This is the fixed axle of a wheel with its motor inside; the wheel turns round it. Distances run along the axis from the tyre's middle, outward positive.

- Two sealed 6003 bearings (17 × 35 × 10) sit at 18 to 28 and −28.5 to −18.5. Their inner rings stand still and must slide on by hand.
- The stator's hub, bore 20, sits from −8 to 14. A 6 × 6 × 14 key and a 20 × 1.2 circlip hold it.
- A clamp with a 14 mm slot grips from −67.5 to −32.5.
- The motor's leads start between −18.5 and −8 and must leave at the inner end in a 7 mm cable.
- A guide bar must screw into the outer end while the magnets are fitted.

Peak torque is 10 N·m. At worst 471 N acts upward on the tyre's edge, 49 mm from the clamp. We build 600 a year, for indoor use.

Everything here is round except the clamped end and the keyway, so the axle is turned from C45 steel, milled, and blackened. Both bearing seats are ground in one holding to 16.99 mm, which keeps them in line and lets the rings slide on.

A 22 mm collar from −18.5 to −8 locates the inner bearing on one side and the hub on the other. Flats 14 mm apart take the torque in the clamp.

A 9 mm bore runs from the inner end to the collar, where a 9 mm side hole lets the leads out. It stops there, so the outer end stays solid enough for an M6 thread 10 mm deep.

The bored, flatted section at the clamp's edge is the one to check: 471 N × 49 mm / 426 mm³ = 54 MPa, well within C45.

The model, in build123d:

```python
"""Axle."""

import math
from build123d import *

PITCH = {2: 0.4, 3: 0.5, 4: 0.7, 5: 0.8, 6: 1, 10: 1.5, 22: 1.5}
TRACK = 380
WHEEL_W = 45
RIM_FLOOR = 18
BEARING_BORE = 17
BEARING_W = 10
BEARING_JOURNAL = BEARING_BORE - 0.012
COVER_T = 4
STACK = (-8, 12)
HUB_SEAT = 20
HUB_FLANGE_T = 2
AXLE_COLLAR, AXLE_END, AXLE_FLATS, AXLE_BORE, PILOT_TAP = 22, -68, 14, 9, 10
KEY = (14, 6)
KEY_SEAT = 3.5
KEY_Z = 3
CIRCLIP_GROOVE = (19, 1.3)  # DIN 471, 20 x 1.2
POST_X = 140
CARRIER = (35, 120, 60)
RIM_MOUTH = COVER_T - WHEEL_W / 2
HUB_END, LEAD_Z = STACK[1] + HUB_FLANGE_T, (RIM_MOUTH + STACK[0]) / 2
FLATS_END = POST_X + CARRIER[0] / 2 - TRACK / 2
UP, DOWN = (Align.CENTER, Align.CENTER, Align.MIN), (Align.CENTER, Align.CENTER, Align.MAX)
FLIP = Rot(180, 0, 0)


def tan(degrees):
    return math.tan(math.radians(degrees))


def turned(points):
    """A body of revolution about z from its half section."""
    with BuildPart() as body:
        with BuildSketch(Plane.XZ):
            Polygon(*points, align=None)
        revolve(axis=Axis.Z)
    return body.part


def tube(outside, bore, length):
    with BuildPart() as ring:
        Cylinder(outside / 2, length, align=UP)
        Cylinder(bore / 2, length, align=UP, mode=Mode.SUBTRACT)
    return ring.part


def blind_thread(d, depth):
    """A tapped hole that goes up from z = 0."""
    drill, deep = (d - PITCH[d]) / 2, depth + 3
    return turned([(0, 0), (d / 2, 0), (d / 2, depth), (drill, depth), (drill, deep), (0, deep + drill / tan(59))])


def axle_outside():
    """From the clamped end: shank, bearing seat, collar, hub seat, bearing seat."""
    shank, seat, hub, collar, end = BEARING_BORE / 2 - 0.05, BEARING_JOURNAL / 2, HUB_SEAT / 2 - 0.015, AXLE_COLLAR / 2, RIM_FLOOR + BEARING_W
    return [(shank - 0.5, AXLE_END), (shank, AXLE_END + 0.5), (shank, RIM_MOUTH - BEARING_W - 1.5), (seat, RIM_MOUTH - BEARING_W - 0.5), (seat, RIM_MOUTH), (collar, RIM_MOUTH),
            (collar, STACK[0]), (hub, STACK[0]), (hub, RIM_FLOOR - 0.4), (hub - 0.4, RIM_FLOOR), (seat, RIM_FLOOR), (seat, end - 0.5), (seat - 0.5, end)]


with BuildPart() as axle:
    add(turned([(0, AXLE_END), *axle_outside(), (0, RIM_FLOOR + BEARING_W)]))
    add(turned([(0, AXLE_END), (AXLE_BORE / 2, AXLE_END), (AXLE_BORE / 2, STACK[0]), (0, STACK[0] + AXLE_BORE / 2 / tan(70))]), mode=Mode.SUBTRACT)
    with Locations(Pos(0, 0, RIM_FLOOR + BEARING_W) * FLIP):
        add(blind_thread(6, PILOT_TAP), mode=Mode.SUBTRACT)  # for a pilot bar, which guides the magnets over the stator
    with Locations((0, 0, HUB_END)):
        add(tube(AXLE_COLLAR, CIRCLIP_GROOVE[0], CIRCLIP_GROOVE[1]), mode=Mode.SUBTRACT)
    with Locations(*[(0, s * (AXLE_FLATS / 2 + 5), FLATS_END) for s in (1, -1)]):
        Box(AXLE_COLLAR, 10, -AXLE_END, align=DOWN, mode=Mode.SUBTRACT)
    with BuildSketch(Plane((0, HUB_SEAT / 2 - KEY_SEAT, KEY_Z), (0, 0, 1), (0, 1, 0))):
        SlotOverall(*KEY)
    extrude(amount=KEY[1], mode=Mode.SUBTRACT)
    with BuildSketch(Plane((0, 0, LEAD_Z), (0, 0, 1), (0, 1, 0))):
        Circle(AXLE_BORE / 2)  # the leads come out here
    extrude(amount=AXLE_COLLAR, mode=Mode.SUBTRACT)

result = axle.part
```
